Two stainless vacuum flanges must be put on one axis, within 0.5 mm, and held apart by a reusable ring that also carries their O-ring. Measured from the ring's mid-plane, the flange faces close to 1.95 mm on each side (3.85 to 4.0 mm apart in all) under up to 25 kN. Each face has a coaxial recess 102 mm in diameter and 4.5 mm deep, and is at least 130 mm outside. The O-ring is FKM, 107.32 mm inside when free, with a 5.33 mm cord; it sits on the mid-plane, stays on during handling and comes off by hand. Leave at least 92.2 mm of clear bore and keep the ring under 85 g. It sees vacuum to 1e-8 mbar, process gas, oil vapour and bakes at 150 °C; 5,000 are needed a year.

The ring is turned from thick-walled 304 pipe. Steel resists dents from the stainless flanges, and one grip keeps lips, stops and seat true to each other.

A 3.9 mm web stops the flanges. Between a recess edge broken to 102.4 mm and the seat root it offers about 990 mm², so 25 kN averages 25 MPa.

Lips of 101.7 mm leave 0.3 mm of play in each recess, which limits the offset between flanges to 0.3 mm, or 0.4 mm with the smallest lips. They stand 2.05 mm above the web while the cord stands 0.70 mm, so the flanges align before they touch rubber. Chamfers of 0.3 mm lead them in.

The seat root, 108.4 mm across, stretches the O-ring 1%. Rims 0.6 mm higher retain it, each rounded at 0.2 mm to spare the rubber.

A 98.8 mm bore leaves a 1.45 mm sleeve and a mass of about 65 g. The 0.2 mm radius beside each lip needs a recess edge broken by at least as much.

CAD program (OpenSCAD, mm):

```openscad
// Centering ring.

$fn = 360;

BORE_D = 98.8;
RECESS_D = 102;  // centering recess of the ISO-K100 and ISO-F100 flange, ISO 1609
LIP_PLAY = 0.3;
LIP_D = RECESS_D - LIP_PLAY;
HEIGHT = 8;  // over both lips
WEB_T = 3.9;  // the flanges' metal stop, ISO 1609
SEAT_D = 108.4;  // root of the O-ring's seat
SEAT_R = 2.7;
LIP_CHAMFER = 0.3;  // on both edges of each lip; leads it into the recess
ROOT_R = 0.2;  // between lip and web
RIM_R = 0.2;  // each rim, 109.6 across, is one round from stop face to seat: no edge meets the rubber

ROUND_STEPS = 16;
SEAT_STEPS = 32;

// The rim's round touches the stop face and the seat
seat_x = SEAT_D / 2 + SEAT_R;
rim_y = WEB_T / 2 - RIM_R;
rim_angle = asin(rim_y / (SEAT_R + RIM_R));
rim_x = seat_x - (SEAT_R + RIM_R) * cos(rim_angle);

function on_circle(center, r, a) = center + r * [cos(a), sin(a)];

function arc(center, r, from, to) =
    [for (i = [0:ROUND_STEPS]) on_circle(center, r, from + (to - from) * i / ROUND_STEPS)];

module section() {
    // upper half, from the bore to the seat
    upper = concat(
        [
            [BORE_D / 2, HEIGHT / 2 - LIP_CHAMFER],
            [BORE_D / 2 + LIP_CHAMFER, HEIGHT / 2],
            [LIP_D / 2 - LIP_CHAMFER, HEIGHT / 2],
            [LIP_D / 2, HEIGHT / 2 - LIP_CHAMFER]
        ],
        arc([LIP_D / 2 + ROOT_R, WEB_T / 2 + ROOT_R], ROOT_R, 180, 270),
        arc([rim_x, rim_y], RIM_R, 90, -rim_angle)
    );
    seat = [for (i = [1:SEAT_STEPS - 1])
        on_circle([seat_x, 0], SEAT_R, 180 - rim_angle + 2 * rim_angle * i / SEAT_STEPS)];
    lower = [for (i = [len(upper) - 1:-1:0]) [upper[i][0], -upper[i][1]]];

    polygon(concat(upper, seat, lower));
}

rotate_extrude() section();
```
